Datum: the tool's mounting face on a rover arm's turret, with z pointing out.

- Holds a powered dust brush that cleans rock and soil.
- Turret face: 66 × 86 mm, with four M3 threads at 32 × 60 mm and a 20 mm lead hole in the middle. The screws have button heads and are driven from the front.
- Brush motor: 28 mm across and 44 mm long, with its lead at the back.
- Brush: 44 mm across. It ends 18 mm in front of the motor's face, and its bristles must touch the ground before the housing does.
- Motion: 300 rev/min, 0.25 N m at most.
- Weight counts, as it hangs at the end of the arm.
- Dry, abrasive dust. Two are needed each year.

The bristles must lead, so the motor's face sits at z = 64 and the housing ends at 74. The brush reaches 82, which is 8 mm beyond the rim. A recess 48 mm across surrounds it with 2 mm of room and shields its root.

The motor slides into a 28.15 mm seat, which leaves a glue line, and rests on a shoulder at z = 20. A 22 mm bore behind it passes the lead. Printed PA12 holds only about ±0.3 mm, which is more than the seat's 0.15 mm of play, so a seat that comes out tight is bored to 28.15 mm before the motor is glued in.

One piece combines flange, tube and flared rim, so it is printed in PA12, which is light and needs no tool for two a year. The flange is 60 × 74 mm and 6 mm thick. The body is 46 mm across and flares to 56 mm over its last 22 mm, so a key still passes it to the four screws.

The model, in OpenSCAD:

```openscad
// Brush drum.

$fn = 96;

CLEAR_M3 = 3.4;
BOND = 0.15;
TOOL_FLANGE = [60, 74, 6];
TOOL_SCREWS = [32, 60];
SENSOR_D = 28;  // cameras and instruments
SENSOR_L = 44;
LEAD_D = 22;
BRUSH_D = 44;
TOOL_REACH = 74;
TOOL_FACE = TOOL_REACH - 10;  // the bristles stand out
eps = 0.01;


// A hole down from the tip.
module bore(d, depth) {
    translate([0, 0, TOOL_REACH - depth])
        cylinder(d = d, h = depth + eps);
}


module tool_flange() {
    linear_extrude(TOOL_FLANGE[2])
        difference() {
            offset(r = 4)
                square([TOOL_FLANGE[0] - 8, TOOL_FLANGE[1] - 8], center = true);
            for (sx = [-1, 1], sy = [-1, 1])
                translate([sx * TOOL_SCREWS[0] / 2, sy * TOOL_SCREWS[1] / 2])
                    circle(d = CLEAR_M3);
        }
}


module drum() {
    rotate_extrude()
        polygon([
            [0, 0],
            [23, 0],
            [23, TOOL_REACH - 22],
            [28, TOOL_REACH - 20],
            [28, TOOL_REACH - 2],
            [26, TOOL_REACH],
            [0, TOOL_REACH]
        ]);
}


// The seat of an instrument in a tool's tip, and the way for its lead.
module sensor_seat() {
    bore(SENSOR_D + BOND, SENSOR_L + TOOL_REACH - TOOL_FACE);
    bore(LEAD_D, TOOL_REACH + eps);
}


difference() {
    union() {
        tool_flange();
        drum();
    }
    sensor_seat();
    bore(BRUSH_D + 4, TOOL_REACH - TOOL_FACE);
}
```
